A sliding quill carries one end of a 1450 kg film roll. This part guides it inside a welded arm. Datum: the arm's inner face, z outward.

- Arm: two plates 15 thick, outer faces at z 0 and 150, with holes of 160.3. The part is welded to both.
- Pressed-in guides: a wiper 130 across at z 0 to 7; bushes 130 across at z 7 to 135 and 100 across at z 135 to 215. The bushes take grease at z 80 and 190, from outside the arm.
- Quill: 120 across, tail 90; stroke 100. Air must escape behind it.
- A dog screw M12 at z 162 keeps it from turning.
- Cylinder cover: bore 122, seated at z 275, with four M6 screws on a circle of 106.
- Worst bush loads, quill out: 19.6 kN front, 12.5 kN rear.
- 30 a year.

Welding pulls a bore out of line, and a quill needs both bushes true. So the hub is turned from S355 tube with stock left in the bores, welded into the arm, and only then bored 130 and 100 in line.

Outside it is 160 over the arm's 150 width, then 121.9 out to z 275, where the cover slips on. Beyond the rear bush the bore is 94, clear of the 90 tail.

The front bush lies inside the arm, where no grease gun reaches. A drilling inside the 15 mm wall therefore runs from the outer shoulder to a ring groove at z 80. The rear bush has its nipple directly on the flank.

A threaded M12 hole takes the dog screw, a 4 mm hole at z 240 vents the space behind the bush, and four M6 threads hold the cover.

CAD program (build123d, mm):

```python
"""Quill hub."""

import math
from build123d import *

RUN = 0.05
NIPPLE = (8, 1)
GREASE_WAY = 7
GREASE_GROOVE = (6, 1.5)
ARM_W = 150
ARM_HUB_D = 160
QUILL_L = 135
QUILL_TAIL_D = 90
QUILL_HUB_L = 275
QUILL_COVER_SCREWS = 106
QUILL_HUB_TAIL = 122
QUILL_GUIDE_Z = 162
QUILL_BUSH_D = 130
TAIL_BUSH_D = 100
TAIL_BUSH_END = 215
QUILL_VENT = (4, 240)
QUILL_GREASE_R, QUILL_GREASE_Z = 71, (80, 190)


def polar(r, angle, about=(0, 0)):
    return about[0] + r * math.cos(math.radians(angle)), about[1] + r * math.sin(math.radians(angle))


def circle_of(d, count, start=0, about=(0, 0)):
    return [polar(d / 2, start + 360 * k / count, about) for k in range(count)]


def middle(span):
    return (span[0] + span[1]) / 2


def length(span):
    return span[1] - span[0]


UP = (Align.CENTER, Align.CENTER, Align.MIN)


def outline(points):
    """A closed sketch through (x, y) or (x, y, corner radius)."""
    marks = []
    for before, here, after in zip(points[-1:] + points[:-1], points, points[1:] + points[:1]):
        at = Vector(*here[:2])
        if len(here) == 2:
            marks.append([at])
            continue
        a, b = (Vector(*before[:2]) - at).normalized(), (Vector(*after[:2]) - at).normalized()
        half = math.acos(a.dot(b)) / 2
        leg = here[2] / math.tan(half)
        marks.append([at + a * leg, at + (a + b).normalized() * (here[2] / math.sin(half) - here[2]), at + b * leg])
    with BuildSketch() as sketch:
        with BuildLine():
            for mark, following in zip(marks, marks[1:] + marks[:1]):
                if len(mark) == 3:
                    ThreePointArc(*mark)
                if (mark[-1] - following[0]).length > 1e-6:
                    Line(mark[-1], following[0])
        make_face()
    return sketch.sketch


def half_section(points):
    """(r, z) points, to revolve about z."""
    return Plane.XZ * outline(points)


def turned(start, outside, inside=(), edge=1):
    """Half section from z = start. Each step of the outside and of the bore is (diameter, end); every free corner has a lead-in."""
    def side(steps):
        return [Vector(d / 2, z) for (d, end), begin in zip(steps, [start, *(end for _, end in steps)]) for z in (begin, end)]

    ring, points = side(outside) + side(inside or [(0, outside[-1][1])])[::-1], []
    for before, here, after in zip(ring[-1:] + ring, ring, ring[1:] + ring[:1]):
        a, b = here - before, after - here
        room = min(a.length, b.length)
        cut = edge if room > 3.9 * edge else edge / 2 if room > 1.9 * edge else 0
        points += [here - a.normalized() * cut, here + b.normalized() * cut] if cut and here.X and a.cross(b).Z > 0 else [here]
    return half_section([(point.X, point.Y) for point in points])


def boss(d, z, points=((0, 0),), mode=Mode.ADD):
    with Locations(*[(x, y, middle(z)) for x, y in points]):
        Cylinder(d / 2, abs(length(z)), mode=mode)


def drill(d, z, points=((0, 0),)):
    boss(d, z, points, Mode.SUBTRACT)


def cross_drill(d, depth, way, points, mode=Mode.SUBTRACT):
    with Locations(*[Location(Plane(origin=p, z_dir=way)) for p in points]):
        Cylinder(d / 2, depth, align=UP, mode=mode)


def grease_way(seat, way, depth):
    """A nipple's thread on a seat that looks along way, and the drilling behind it."""
    cross_drill(NIPPLE[0], 8, -Vector(way), [seat])
    cross_drill(GREASE_WAY, depth, -Vector(way), [seat])


NIPPLE_SPOT = 14
QUILL_NIPPLES = [((-QUILL_GREASE_R, 0, ARM_W), (0, 0, 1)), ((1 - QUILL_HUB_TAIL / 2, 0, QUILL_GREASE_Z[1]), (-1, 0, 0))]

feed = (QUILL_GREASE_Z[0] - GREASE_GROOVE[0] / 2, QUILL_GREASE_Z[0] + GREASE_GROOVE[0] / 2)
with BuildPart() as hub:
    revolve(turned(0, [(ARM_HUB_D, ARM_W), (QUILL_HUB_TAIL - 2 * RUN, QUILL_HUB_L)],
                   [(QUILL_BUSH_D, QUILL_L), (TAIL_BUSH_D, TAIL_BUSH_END - 1), (QUILL_TAIL_D + 4, QUILL_HUB_L)]), Axis.Z)
    drill(TAIL_BUSH_D, (QUILL_L, TAIL_BUSH_END))
    drill(2 * QUILL_GREASE_R - 2, feed)
    grease_way(*QUILL_NIPPLES[0], ARM_W - feed[0] + 2)
    grease_way(*QUILL_NIPPLES[1], 20)
    cross_drill(NIPPLE_SPOT, 5, (-1, 0, 0), [QUILL_NIPPLES[1][0]])
    cross_drill(12, ARM_HUB_D / 2, (0, 1, 0), [(0, 0, QUILL_GUIDE_Z)])
    cross_drill(QUILL_VENT[0], ARM_HUB_D / 2, (0, 1, 0), [(0, 0, QUILL_VENT[1])])
    drill(6, (QUILL_HUB_L, QUILL_HUB_L - 16), circle_of(QUILL_COVER_SCREWS, 4))

result = hub.part
```
